A shaft that rocks 15° must move a beam up and down by 12 mm to work three breaker contacts. Zero is on the shaft's axis, midway between two resin walls that stand 75 mm to either side. From the front wall to 15 mm before the middle, the shaft is a hexagon of 24.95 mm across flats; behind that it is round, 25 mm. It is pushed in from the front. The beam's near face is 23.5 mm from the axis. It has two pockets, 58 mm before and behind the middle, each 20 mm high, 26.4 mm long and 34 mm deep, its four corners rounded to 5.2 mm as seen from the shaft. The beam pushes back with up to 5 kN. The part works without service in dry air; yearly need 1,050.

Stroke fixes the arm: 12 / (2 × sin 7.5°) = 46 mm. Two arms share the load, so that the beam doesn't tip.

At 1,050 a year, with two arms on a long hub, I choose an investment casting in 42CrMo4. The hub is 42 mm across, which leaves 2.5 mm to the beam, and 149.4 mm long, so the walls guide it with 0.3 mm on each side. Its front 60 mm fit the hexagon; behind that it is bored to 30 mm, clear of the shaft.

Each arm ends in a round knuckle of 19.8 mm, which rolls and slides in its 20 mm pocket, with coned ends. The arms are 14 mm thick and taper from 14 to 11 mm in height. At the hub, 2,500 N × 25 mm gives about 190 MPa, modest for this steel.

Casting alone holds about 0.5% of a size: ±0.13 mm on the hexagon, ±0.6 mm on the knuckles' spacing and ±0.7 mm on the hub's length. That is more than the play there, so these places are cast with 1 mm to spare; then the hexagon is broached, and the hub's ends and the knuckles are machined to the sizes drawn.

The model, in build123d:

```python
"""Yoke. Two arms on the shaft's hexagon; the hub runs between the two resin walls. The front is toward -y."""

import math
from build123d import *

END_PLAY = 0.3
MAIN = (56, 1412)
PHASE_PITCH, POLE_U = 160, 10
YOKE_R, YOKE_SPAN, SWING = MAIN[0] - POLE_U, 116, 15
KNUCKLE_D = 20
KNUCKLE_W = 16
KNUCKLE_L = 26
FIN_T = 10
YOKE_HUB = (PHASE_PITCH - FIN_T) / 2 - END_PLAY
YOKE_SEAT = -15
LARGE_HEX = 25
HEX_CORNER = 0.6


def polar(r, angle, about=(0, 0)):
    return about[0] + r * math.cos(math.radians(angle)), about[1] + r * math.sin(math.radians(angle))


def rel(place, origin):
    return place[0] - origin[0], place[1] - origin[1]


def bearing(place):
    return math.degrees(math.atan2(place[1], place[0]))


CUT = Mode.SUBTRACT


def front(y):
    """Sketches on it are in (u, z); a negative amount extrudes backward."""
    return Plane.XZ.offset(-y)


def hexagon(across_flats, mode=Mode.ADD):
    RegularPolygon(across_flats / 2, 6, major_radius=False, mode=mode)


def outline(points, r=0, mode=Mode.ADD):
    """A polygon with its corners rounded; a third number is that corner's own radius or, if negative, its chamfer."""
    face = Face(Wire.make_polygon([Vector(*p[:2]) for p in points]))
    radii = [p[2] if len(p) > 2 else r for p in points]
    for radius in sorted(set(radii) - {0}):
        corners = [Vector(*p[:2]) for p, own in zip(points, radii) if own == radius]
        vertices = [v for v in face.vertices() if Vector(v) in corners]
        face = face.fillet_2d(radius, vertices) if radius > 0 else face.chamfer_2d(-radius, -radius, vertices)
    add(face if face.normal_at().Z > 0 else -face, mode=mode)


def arm(p, q, r1, r2):
    """Two round ends and the tangents between them."""
    way = bearing(rel(q, p))
    spread = math.degrees(math.acos((r1 - r2) / math.dist(p, q)))
    a, b, c, d = polar(r1, way + spread, p), polar(r1, way - spread, p), polar(r2, way - spread, q), polar(r2, way + spread, q)
    add(Face(Wire([Edge.make_three_point_arc(a, polar(-r1, way, p), b), Edge.make_line(b, c), Edge.make_three_point_arc(c, polar(r2, way, q), d), Edge.make_line(d, a)])))


def turned(profile, r=0, mode=Mode.ADD, about=Axis.Z):
    """A profile of (diameter, length along the axis), revolved."""
    across = Vector(1, 0, 0)
    with BuildSketch(Plane(about.position, across, across.cross(about.direction)), mode=Mode.PRIVATE) as half:
        outline([(d / 2, *rest) for d, *rest in profile], r)
    revolve(half.sketch.faces(), about, mode=mode)


def spindle(profile, place=(0, 0), mode=Mode.ADD):
    """A solid profile of (diameter, y), revolved about the place (u, z)."""
    turned([(0, profile[0][1]), *profile, (0, profile[-1][1])], mode=mode, about=Axis((place[0], 0, place[1]), (0, 1, 0)))


def hex_bore(across_flats, y0, y1):
    with BuildSketch(front(y0), mode=Mode.PRIVATE) as hole:
        hexagon(across_flats)
        fillet(hole.vertices(), HEX_CORNER)
    extrude(hole.sketch, amount=y0 - y1, mode=CUT)


knuckle, d = polar(YOKE_R, 180 + SWING / 2), KNUCKLE_D - 0.2
with BuildPart() as yoke:
    spindle([(42, -YOKE_HUB, -0.5), (42, YOKE_HUB, -0.5)])
    for y in (-YOKE_SPAN / 2, YOKE_SPAN / 2):
        with BuildSketch(front(y)):
            arm((0, 0), knuckle, 7, 5.5)
        extrude(amount=KNUCKLE_W / 2 - 1, both=True)
        fillet(yoke.edges(Select.NEW), 3)
        spindle([(9, y - KNUCKLE_L / 2), (d, y - KNUCKLE_W / 2), (d, y + KNUCKLE_W / 2), (9, y + KNUCKLE_L / 2)], knuckle)
    hex_bore(LARGE_HEX, -YOKE_HUB, YOKE_HUB)
    spindle([(LARGE_HEX - 2, YOKE_SEAT), (30, YOKE_SEAT + 3), (30, YOKE_HUB)], mode=CUT)

result = yoke.part
```
